- Holds three service controls of a driverless vehicle in a recess in its rear face, behind the bumper's line, so they aren't knocked in an aisle.
- Datum: centre of a 156 × 80 opening in the 2 mm face sheet; x to one side, y up.
- Main switch: 64 mm square flange, body 50 in diameter, handle 25 high. Two M4 screws 25 to either side of its centre and 25 up or down, on one diagonal.
- Charging socket (30 mm rim) and push button (36 mm rim): both for 22.3 mm panel holes.
- A rubber bumper stands 12 out from the face; no control may pass it.
- Loads: a hand turning the switch or pulling a plug.
- Welded in from behind and painted with the face.
- Number needed: 40 a year.

The switch handle sets the depth. It is 25 high and may stand out 12 at most, so the floor must lie at least 13 behind the face. The tray puts it 16 behind, and the handle ends 9 out, inside the bumper's line.

In a row the three controls take 64 + 30 + 36 = 130 of the 156. With the switch at x = -42, the socket at 12 and the button at 52, there are 7 mm between neighbours.

At 40 a year a drawn tray would need a tool, so this one is laser cut from 2 mm DC01 and folded up on four sides. The corners are left open by a relief, which saves welding them. It is 160 × 84 outside and laps the opening by 2 all round for the stitches.

CAD program (FreeCAD, mm):

```python
"""Service recess. Its origin lies behind the opening's centre, on the back of the tray's floor, 18 behind the face's outer surface; z points out of the face."""

import math
import FreeCAD as App
import Part
from FreeCAD import Vector

SKIN_T = 2
SKIN_BEND = 2
CLEAR = {3: 3.4, 4: 4.5, 5: 5.5, 6: 6.6, 8: 9, 10: 11, 12: 13}
RECESS = (156, 80)
RECESS_DEPTH = 14
PANEL_HOLE = 22.3
SWITCH_AT = -42
SERVICE_AT = {"Service socket": 12, "Push button": 52}
MAIN_SWITCH, SWITCH_SCREWS = (64, 50, 45), [(-25, -25), (25, 25)]  # its flange, and its body's diameter and depth
X, Y, Z = Vector(1, 0, 0), Vector(0, 1, 0), Vector(0, 0, 1)


def holes(points, out, d, depth):
    """Holes from points on a face that looks along out."""
    return [Part.makeCylinder(d / 2, depth, Vector(*p), out * -1) for p in points]


def channel(width, back, edge, t, r):
    """A U section, its back's outer face at one height and its edges at another."""
    x, outer = width / 2, r + t
    cx, cz = x - outer, back + outer  # the bends' centres
    c = math.sqrt(0.5)

    def line(a, b):
        return Part.LineSegment(Vector(a[0], 0, a[1]), Vector(b[0], 0, b[1])).toShape()

    def bend(side, radius):
        return Part.Arc(
            Vector(side * (cx + radius), 0, cz),
            Vector(side * (cx + radius * c), 0, cz - radius * c),
            Vector(side * cx, 0, cz - radius),
        ).toShape()

    edges = [
        line((-x, edge), (-x, cz)),
        bend(-1, outer),
        line((-cx, back), (cx, back)),
        bend(1, outer),
        line((x, cz), (x, edge)),
        line((x, edge), (x - t, edge)),
        line((x - t, edge), (x - t, cz)),
        bend(1, r),
        line((cx, back + t), (-cx, back + t)),
        bend(-1, r),
        line((t - x, cz), (t - x, edge)),
        line((t - x, edge), (-x, edge)),
    ]
    return Part.Face(Part.Wire(edges))


def tray_sections(length, width, height, t, r):
    """The two crossed U sections of an open tray, each with its half length."""
    return [
        (channel(width, 0, height, t, r).rotated(Vector(0, 0, 0), Z, 90), X * (length / 2 - t - r - t)),
        (channel(length, 0, height, t, r), Y * (width / 2 - t - r - t)),
    ]


def recess_tray():
    sections = tray_sections(RECESS[0] + 2 * SKIN_T, RECESS[1] + 2 * SKIN_T, RECESS_DEPTH + SKIN_T, SKIN_T, SKIN_BEND)
    a, b = [section.translated(half * -1).extrude(half * 2) for section, half in sections]
    return a.fuse(b).removeSplitter()


cutters = holes([(x, 0, SKIN_T) for x in SERVICE_AT.values()], Z, PANEL_HOLE, SKIN_T)
cutters += holes([(SWITCH_AT, 0, SKIN_T)], Z, MAIN_SWITCH[1] + 1, SKIN_T)
cutters += holes([(SWITCH_AT + x, y, SKIN_T) for x, y in SWITCH_SCREWS], Z, CLEAR[4], SKIN_T)

result = recess_tray().cut(cutters)
Part.show(result)
```
